This piece is the middle of a robot's wrist: it bends on the forearm and carries the servo that swings the hand. Needed: 400 a year, one design for left and right arms.

Datum: centre of the bend axis, which runs along y; z points up the forearm.
- Forearm fork: two cheeks with outer faces at y ±21, bored for 6 mm pins on the bend axis. Pin heads are 7.6 × 1.
- Drive link: 3 thick, runs 0.15 outside y = 28 on a pin whose shank is 5 across and 6 long, 15 from the bend axis, at x 14.3, z 4.5.
- Swing servo: 44 across, axis along x at z −21, mounting face at x 22.5, pilot 26 × 4, four M3 threads on 36.
- The hand's yoke turns at x 27.5.
- Bend range −75 to 40°, torque 14 N m peak. At the ends of travel the link pulls with up to 1,740 N.

The block has to straddle the fork and still hold a servo between its arms. I mill it from a 7075-T6 block on four sides: a plate for the servo, with an ear on each side of the fork.

- The plate is 4 thick, as long as the servo's pilot, and ends 1 short of the hand's yoke.
- The ears start at y 21.2, which leaves 0.2 to the fork, and end at 28: 6.8 thick. The link's pin presses on its bore with 1,740 / (5 × 6) = 58 MPa on average. The link pulls 1.65 outside the ear, so 4.65 from the middle of the shank, and that tilt adds 6 × 1,740 × 4.65 / (5 × 6²) = 270 MPa at the bore's mouth. The 328 MPa in all stay below the 450 or so at which 7075-T6 yields.
- Each ear runs on down beside the servo as a web, so that it joins the plate over a long root. A radius of 7 eases the inner corner.
- The pin bores are reamed 0.02 under size for a press fit, and the heads of the fork's pins sink flush.
- Both ears have the link's bore. One piece then serves either arm.

The part in CadQuery (millimetres):

```python
"""Wrist block. Bends on the fork's pins, and carries the servo that swings the hand. Each ear runs down beside that servo as a web, as far as its lower screws."""

import math
import cadquery as cq

WRIST_OFFSET = 21
LEAD_IN = 0.5  # chamfer on pilots and seats
PIN_GRIP = 0.02  # interference of a ground pin in a reamed hole
SERVO_D = 44
SERVO_NOSE_D = 26  # pilot of the case
SERVO_NOSE = 4  # also the thickness of the plate that carries it
SCREW_COUNT, SCREW_CIRCLE = 4, 36
SCREW_HOLE, SCREW_HEAD = 3.4, 6.8
SCREW_GRIP = SERVO_NOSE - 0.2
BEND_FACE_Y = 17
WRIST_CRANK = 15
WRIST_LEVER_ANGLE = 17.5
SWING_FACE_X = 22.5
WRIST_EAR = 28
WRIST_PIN = 6
WRIST_WEB_Z, WRIST_WEB_FILLET, WRIST_PLATE_R, WRIST_PLATE_HALF = -33, 7, 23, 25
LINK_PIN_SHANK = 5
PIN_HEAD_D = 7.6
PIN_HEAD = 1


def frame(origin, normal, x_dir):
    """A workplane at a place, its normal pointing out of the material to be drilled."""
    return cq.Workplane(cq.Plane(origin=origin, xDir=x_dir, normal=normal))


def belt(sketch, arcs):
    """The outline of a taut belt laid anticlockwise round circles (u, v, r); a negative radius presses from outside."""
    runs = []
    for (u0, v0, r0), (u1, v1, r1) in zip(arcs, [*arcs[1:], arcs[0]]):
        heading = math.atan2(v1 - v0, u1 - u0) + math.asin((r0 - r1) / math.hypot(u1 - u0, v1 - v0))
        du, dv = math.sin(heading), -math.cos(heading)
        runs.append(((u0 + du * r0, v0 + dv * r0), (u1 + du * r1, v1 + dv * r1)))
    sketch = sketch.moveTo(*runs[0][0])
    for (_, end), (start, _) in zip(runs, [*runs[1:], runs[0]]):
        sketch = sketch.lineTo(*end)
        if math.dist(end, start) > 1e-6:
            sketch = sketch.tangentArcPoint(start, relative=False)
    return sketch.close()


def seat(body, d, depth, place, lead_in=LEAD_IN):
    """A bore with a lead-in, from the place downward."""
    return body.copyWorkplane(place).pushPoints([(0, 0)]).cskHole(d, d + 2 * lead_in, 90, depth)


CHEEK_Y = BEND_FACE_Y + SERVO_NOSE

out, low, flank = SWING_FACE_X + SERVO_NOSE, -WRIST_OFFSET - WRIST_PLATE_R, WRIST_PLATE_HALF - WRIST_PLATE_R
x = WRIST_CRANK * math.cos(math.radians(WRIST_LEVER_ANGLE))
z = WRIST_CRANK * math.sin(math.radians(WRIST_LEVER_ANGLE))

# Side profile of the ears, webs and plate
part = belt(
    cq.Workplane("XZ"),
    [
        (0, 0, 7),
        (SWING_FACE_X - WRIST_WEB_FILLET, WRIST_WEB_Z, -WRIST_WEB_FILLET),
        (SWING_FACE_X, low - 1, 0),
        (out, low - 1, 0),
        (out, 9, 0),
        (SWING_FACE_X, 16, -7),
        (x, z, 5.8),
    ],
).extrude(WRIST_EAR, both=True)

# Front profile
part = part.intersect(
    belt(
        cq.Workplane("YZ", origin=(-20, 0, 0)),
        [
            (flank, -WRIST_OFFSET, WRIST_PLATE_R),
            (WRIST_EAR, -7, 0),
            (WRIST_EAR, 20, 0),
            (-WRIST_EAR, 20, 0),
            (-WRIST_EAR, -7, 0),
            (-flank, -WRIST_OFFSET, WRIST_PLATE_R),
        ],
    ).extrude(out + 20)
)

# Room between the ears, and for the servo
part = part.cut(
    cq.Workplane("XY")
    .box(SWING_FACE_X + 20, 2 * (CHEEK_Y + 0.2), 20 - low, centered=(False, True, False))
    .translate((-20, 0, low))
)
part = part.cut(
    cq.Workplane("YZ", origin=(-20, 0, -WRIST_OFFSET)).circle(SERVO_D / 2 + 0.25).extrude(SWING_FACE_X + 20)
)

# The bore for the servo's nose, and its countersunk screw holes
part = seat(part, SERVO_NOSE_D, SERVO_NOSE, frame((SWING_FACE_X, 0, -WRIST_OFFSET), (-1, 0, 0), (0, 1, 0)))
part = (
    part.copyWorkplane(frame((out, 0, -WRIST_OFFSET), (1, 0, 0), (0, 1, 0)))
    .polarArray(SCREW_CIRCLE / 2, 180 / SCREW_COUNT, 360, SCREW_COUNT)
    .hole(SCREW_HEAD, SERVO_NOSE - SCREW_GRIP)
)
part = (
    part.copyWorkplane(frame((SWING_FACE_X + SCREW_GRIP, 0, -WRIST_OFFSET), (1, 0, 0), (0, 1, 0)))
    .polarArray(SCREW_CIRCLE / 2, 180 / SCREW_COUNT, 360, SCREW_COUNT)
    .cskHole(SCREW_HOLE, SCREW_HEAD, 90, SCREW_GRIP)
)

for side in (-1, 1):  # the link's pin goes into either ear, for a left or a right arm
    way = (0, side, 0)
    part = (
        part.copyWorkplane(frame((0, side * WRIST_EAR, 0), way, (1, 0, 0)))
        .pushPoints([(0, 0)])
        .hole(PIN_HEAD_D + 0.4, PIN_HEAD)
    )
    part = seat(part, WRIST_PIN - PIN_GRIP, 10, frame((0, side * (WRIST_EAR - PIN_HEAD), 0), way, (1, 0, 0)))
    part = seat(part, LINK_PIN_SHANK - PIN_GRIP, 10, frame((x, side * WRIST_EAR, z), way, (1, 0, 0)), 0.15)

result = part
```
